A robot's turret turns on its base and must be caught just past ±170°. This part stands on the base and takes the blow from an iron finger under the turret.

Datum: the centre of a flat seat on the base, 181 mm from the turning axis.
- The seat has a pocket 24 mm radially × 28 mm across, corners R5, 10.5 mm deep, with an M5 thread in the middle of its floor.
- The finger is 22 mm wide and reaches out to radius 191. Its underside passes 5 mm above the seat; its top is 13 mm above the seat at the tip and 22 mm at radius 165.
- It may strike from either side, with about 560 J. Its root stands about 27 kN.
- It must swing freely until its centre line is 10° from the part's.
- Room: 14 mm radially each way from the datum, 20 mm above the seat.
- Replaceable after a crash with one hand tool. 300 a year, plus spares.

The energy has to go into this part, and the force must stay below what the finger's root stands. So I want a metal that crushes at a low, steady stress: 1050-H14 aluminium, soft but not annealed, which flows near 105 MPa. The finger overlaps the block by about 223 mm², which gives some 23 kN. Over the 34 mm length, 7.6 cm³ lies in the finger's way. That is about 800 J against 560, a modest margin to be proved by test.

One-inch square bar gives the 25.4 mm width and the full height, of which 15.4 mm stands above the seat. A milled tenon, 23.8 × 27.8 × 10 mm, hands the blow to the pocket at about 37 MPa of shear, so the M5 screw only holds the block down. 560 J crushes about 24 mm of the length, and the middle is only 17 mm from either end. A screw put in there from above would have metal pressed into its counterbore. If a key no longer reached it, that metal would have to be drilled out, and the block would miss the need for one hand tool.

So the screw comes from the side, 10 mm below the finger's path. An M5 × 25 cap screw runs radially inward through the base, and 10 mm of it sits in a thread in the tenon's outer side. A 4 mm key reaches its head from outside after a crash. I ask the base's designer for its hole, in place of the thread in the pocket's floor: 5.5 mm in diameter, 5 mm below the seat, through the iron outside the pocket, with a spot face for the head 27 mm from the datum. That leaves 15 mm of iron under the head, in a wall that doesn't take the blow.

The finger runs over the lowest 5 mm of the block, and so keeps it from tipping out. But the blow presses the tenon's end with about 98 MPa, close to where the metal flows, so the crash test must also show that the tenon still lifts out by hand.

The model, in FreeCAD:

```python
"""Stop block. Soft, so that it crushes before the turret's finger breaks; it is changed after a crash."""

import math

import FreeCAD as App
import Part
from FreeCAD import Vector

PITCH = {3: 0.5, 4: 0.7, 5: 0.8, 6: 1, 8: 1.25, 10: 1.5, 14: 2, 32: 1.5}
TAP_DRILL = {3: 2.5, 4: 3.3, 5: 4.2, 6: 5, 8: 6.8, 10: 8.5, 14: 12, 32: 30.5}
DRILL_POINT = 140
CHIP_ROOM = 3  # pitches that a blind tapped hole is drilled past the tap's tip

STOP_BLOCK = (25.4, 34)
STOP_POCKET, STOP_TENON, STOP_TENON_PLAY = (24, 28, 5), 10, 0.2  # the block's tenon hands the blow to the base: the pocket along x and y and its corners, the tenon's height


def tapped_hole(spot, direction, d, deep):
    """The cutting solids of a blind tapped hole: thread, core and drill point."""
    core = TAP_DRILL[d] / 2
    drilled_depth = deep + CHIP_ROOM * PITCH[d]  # to the end of the full diameter; a blind hole goes on past its tap
    return [
        Part.makeCylinder(d / 2, deep, spot, direction),
        Part.makeCylinder(core, drilled_depth, spot, direction),
        Part.makeCone(core, 0, core / math.tan(math.radians(DRILL_POINT / 2)), spot + direction * drilled_depth, direction),
    ]


def rounded(wide, long, high, radius, z):
    """A block centred on x and y that stands on z, with its upright edges rounded."""
    block = Part.makeBox(wide, long, high, Vector(-wide / 2, -long / 2, z))
    return block.makeFillet(radius, [e for e in block.Edges if e.BoundBox.ZLength > high / 2])


STOP_TENON_SIDE = Vector((STOP_POCKET[0] - STOP_TENON_PLAY) / 2, 0, -STOP_TENON / 2)  # looks away from the turning axis
STOP_BLOCK_HOLE = tapped_hole(STOP_TENON_SIDE, Vector(-1, 0, 0), 5, 12)  # the screw comes through the base from outside, where the finger can't bury it


def stop_tenon():
    wide, long, corner = STOP_POCKET
    return rounded(wide - STOP_TENON_PLAY, long - STOP_TENON_PLAY, STOP_TENON, corner, -STOP_TENON)


stop = Part.makeBox(*STOP_BLOCK, STOP_BLOCK[0] - STOP_TENON, Vector(-STOP_BLOCK[0] / 2, -STOP_BLOCK[1] / 2, 0))
stop = stop.fuse(stop_tenon()).removeSplitter()
for tool in STOP_BLOCK_HOLE:
    stop = stop.cut(tool)

result = stop.removeSplitter()
Part.show(result)
```
